A rescue buoy carries three flashing lights in recesses of its hull. Each needs a clear, watertight cover that also holds its circuit board; 3,000 a year.
- Hull: 3.2 mm polyethylene with a 25.5 mm hole. Both sides can be reached during assembly.
- Outside: a flat 38 mm across round the hole, and about 16.5 mm of height before the cover would stand out of the shallowest recess.
- Inside: 46 mm across is free.
- Board: round, 20 mm, 1.6 thick, with light emitters; its lead leaves to the inside.
- Light should leave sideways as well as straight out.
- 1 m of sea water, sunlight, and the shock of a 15 m throw into water.

The cover must be clear and survive the throw, so it is polycarbonate, which doesn't shatter as acrylic would. The grade must be UV-stabilised, since plain polycarbonate yellows and turns brittle in sunlight. It is injection moulded, with the barrel's thread cut afterwards on a lathe.

A 37 mm flange lies on the hull outside, and an M25 x 1.5 barrel passes through the hole to a nut inside. The barrel is 11 mm long: 3.2 for the wall, 6 for the nut, and a little over. The flange's underside has a groove 1.5 mm deep for a 28 x 2 mm O-ring, which is squeezed by a quarter.

The dome is 24 mm across and 16 high, so it ends about level with the mouth of the shallowest recess. The board is bedded on a step 12 mm above the sealing face. That lifts the emitters well over the 3.5 mm flange, and light leaves through the dome's side too.

The top is 1.8 mm thick with a 2.5 mm radius at its edge. Behind the board the bore stays open for the lead and for potting.

CAD program (CadQuery, mm):

```python
"""Strobe lens. Its flange and O-ring lie on z = 0, outside the wall, and the dome points to -z. The board is bedded on the step inside. The barrel is drawn at its finished 25 mm; a stock above 0 gives the moulding's barrel, with material left for cutting the thread."""

import math
import cadquery as cq

FINE_DRAFT = 0.6
ROOT = 1.3
EDGE_BREAK = 0.4
LENS = 25
LENS_BORE = 20.2
LENS_LENGTH = 11
LENS_DOME, LENS_WALL, LENS_PROUD, LENS_FLANGE, LENS_FLANGE_THICK = 24, 1.8, 16, 37, 3.5
STROBE_BOARD, STROBE_PROUD = 20, 12
LENS_RING, LENS_GROOVE = (28, 2), (2.7, 1.5)


def slope(degrees):
    return math.tan(math.radians(degrees))


def turned(*points):
    """A closed outline of (radius, z), revolved about z."""
    return cq.Workplane("XZ").polyline(points).close().revolve(360, (0, 0, 0), (0, 1, 0))


def at_level(body, z):
    return body.edges().filter(lambda e: abs(e.Center().z - z) < 0.1).vals()


stock = 0.0

dome, flange, bore, step, groove = LENS_DOME / 2, LENS_FLANGE / 2, LENS_BORE / 2, STROBE_BOARD / 2 - 0.8, LENS_RING[0] / 2
ceiling, lean, (wide, deep) = LENS_WALL - LENS_PROUD, slope(FINE_DRAFT), LENS_GROOVE

lens = turned(
    (0, -LENS_PROUD),
    (dome, -LENS_PROUD),
    (dome + (LENS_PROUD - LENS_FLANGE_THICK) * lean, -LENS_FLANGE_THICK),
    (flange - LENS_FLANGE_THICK * lean, -LENS_FLANGE_THICK),
    (flange, 0),
    (LENS / 2 + stock, 0),
    (LENS / 2 + stock / 2, LENS_LENGTH - 1),
    (LENS / 2 + stock / 2 - 1, LENS_LENGTH),
    (bore + (LENS_LENGTH + STROBE_PROUD) * lean, LENS_LENGTH),
    (bore, -STROBE_PROUD),
    (step, -STROBE_PROUD),
    (step - 0.3, ceiling),
    (0, ceiling),
)
lens = lens.faces("<Z").edges().fillet(2.5)
roots = [min(at_level(lens, z), key=lambda e: e.Length()) for z in (ceiling, -LENS_FLANGE_THICK)]
lens = lens.newObject(roots).fillet(ROOT)
lens = lens.cut(turned((groove, 0), (groove + wide, 0), (groove + wide, -deep), (groove, -deep)))
lens = lens.newObject(at_level(lens, -deep)).fillet(EDGE_BREAK)

result = lens
```
